This shaft links two plastic gears in a toy gearbox, so that a spur wheel drives a crown gear. It turns at 31 to 70 rpm and passes at most 10 mN m.

Positions are along the shaft from the gearbox's middle plane:
- The spur wheel's hub covers -6.0 to -2.3 mm. The factory presses it on.
- The crown gear's hub covers 0.7 to 5.9 mm. The buyer pushes it on by hand from the other end.
- Both hubs must stop dead at their inner ends, since the gears' mesh depends on it. Each hub's mouth there is chamfered out to 2.4 mm diameter.
- Each end runs in a plain 2.1 mm bore from 6.1 mm outward, with a floor at 9.3 mm.
- Between the hubs, from -1.0 to 0.2 mm, the teeth of another gear pass 1.66 mm from the shaft's axis.

The hubs must not slip round, and their bores will be moulded to match your section. Quantity: 100,000 a year.

Torque has to pass without keys or pins, so the shaft is a hexagon, 1.8 mm across its flats. At 10 mN m the shear stress is about 10 / (0.19 × 1.8³) = 9 MPa, which is little for steel.

Sharp corners would measure 2.08 mm across and scrape in the 2.1 mm bearings. They are rounded to a 2.0 mm circle instead, which leaves 0.1 mm of play and six curved strips to run on.

A collar from -2.3 to 0.7 mm is the stop for both hubs. Its 2.8 mm diameter overlaps the 2.4 mm mouths by 0.2 mm all round and stays 0.26 mm clear of the passing teeth. Since each gear meets its own face of the collar, neither depends on how hard the other was pressed.

The shaft is 18 mm long, 0.3 mm short of the bore floor at each end, and its tips are chamfered by 0.2 mm. Cold heading suits it: the collar is upset from C10C wire and the flats are formed without cutting. Nickel plating protects it.

The part in CadQuery (millimetres):

```python
"""Short shaft."""

import math
import cadquery as cq

FLOAT = 0.1  # end float
GEAR_STEP = 3.1  # from wheel to wheel across the case
FIRST_WHEEL_Z = 5.2
SHAFT_WHEEL_Z = FIRST_WHEEL_Z - 3 * GEAR_STEP - FLOAT
SHAFT_WHEEL_HUB = (-1.8, 1.9)
CROWN_HUB = (0.7, 5.9)
SHAFT_D, SHAFT_LENGTH = 2.0, 18.0
HEX_FLATS = 1.8
COLLAR_Z = SHAFT_WHEEL_Z + SHAFT_WHEEL_HUB[1]
SHORT_COLLAR = (2.8, CROWN_HUB[0])
SHAFT_CHAMFER = 0.2

hexagon = cq.Workplane("XY").polygon(6, 2 * HEX_FLATS / math.sqrt(3)).extrude(SHAFT_LENGTH, both=True)

collar = (
    cq.Workplane("XY", origin=(0, 0, COLLAR_Z))
    .circle(SHORT_COLLAR[0] / 2)
    .extrude(SHORT_COLLAR[1] - COLLAR_Z)
)

bar = (
    cq.Workplane("XY")
    .cylinder(SHAFT_LENGTH, SHAFT_D / 2)
    .edges("%CIRCLE")
    .chamfer(SHAFT_CHAMFER)
    .intersect(hexagon)
    .union(collar)
)

result = bar
```
